The upper run of an energy chain would sag onto the cables below it. A bought roller carries it; please design what holds the roller.

Heights count from the tray floor on which your part stands, widths from the chain's middle.
- The chain is 92 mm wide, and its underside runs at 176 mm.
- The roller is 30 mm in diameter and 96 mm long. Its fixed axle is 98 mm long, tapped M6 at both ends.
- Two M6 threads lie under the tray at ±38 mm.
- Guide channels stand on both sides, 106.6 mm apart.
- Nine lines, up to 11.6 mm thick, lie on the tray and must pass beneath the roller.

The chain presses with about 50 N and may push sideways with 30 N as it moves. The place is dusty and unpainted parts would rust. There are two in each machine, so 300 a year.

The lines must pass underneath and the axle needs a hold at both ends, so the shape is a U. Flat bar, 38.1 × 3 mm, gives it with two bends and four holes, and is then zinc-plated.

The U is 104 mm wide outside. That leaves 98 mm inside for the axle and 1.3 mm to each guide channel. The axle holes are at 159 mm, which puts the roller's top at 174 mm, 2 mm under a straight chain: it only carries the run when that sags. The cheeks end at 169 mm, 5 mm below the roller's top, so the chain can't rub on them.

Once screwed in, the axle ties the cheeks together and they share a side push. Each then bends under 15 N: 15 × 159 × 6 / (38.1 × 3²) = 42 MPa, which S235 bears easily.

The part in CadQuery (millimetres):

```python
"""Roller stand."""

import cadquery as cq

CLEAR = {3: 3.4, 4: 4.5, 5: 5.5, 6: 6.6, 8: 9.0, 10: 11.0, 12: 13.5, 16: 17.5}  # ISO 273
CHAIN_X = 30
CHAIN_R = 88
CHAIN_SCREWS = CHAIN_X - 38, CHAIN_X + 38
ROLLER_Z = 2 * CHAIN_R - 17
STAND_W, STAND_L, STAND_H, STAND_T, STAND_R = 104, 38.1, ROLLER_Z + 10, 3, 4.5

trough = (
    cq.Workplane("XY")
    .box(STAND_W, STAND_L, STAND_H, centered=(True, True, False))
    .faces("<Z").edges("|Y").fillet(STAND_R + STAND_T)
)
inside = (
    cq.Workplane("XY", origin=(0, 0, STAND_T))
    .box(STAND_W - 2 * STAND_T, STAND_L, STAND_H - STAND_T, centered=(True, True, False))
    .faces("<Z").edges("|Y").fillet(STAND_R)
)
chain_holes = (
    cq.Workplane("XY")
    .pushPoints([(x - CHAIN_X, 0) for x in CHAIN_SCREWS])
    .circle(CLEAR[6] / 2)
    .extrude(STAND_T)
)
roller_holes = (
    cq.Workplane("YZ", origin=(0, 0, ROLLER_Z))
    .circle(CLEAR[6] / 2)
    .extrude(STAND_W / 2, both=True)
)

stand = trough.cut(inside).cut(chain_holes).cut(roller_holes)

result = stand
```
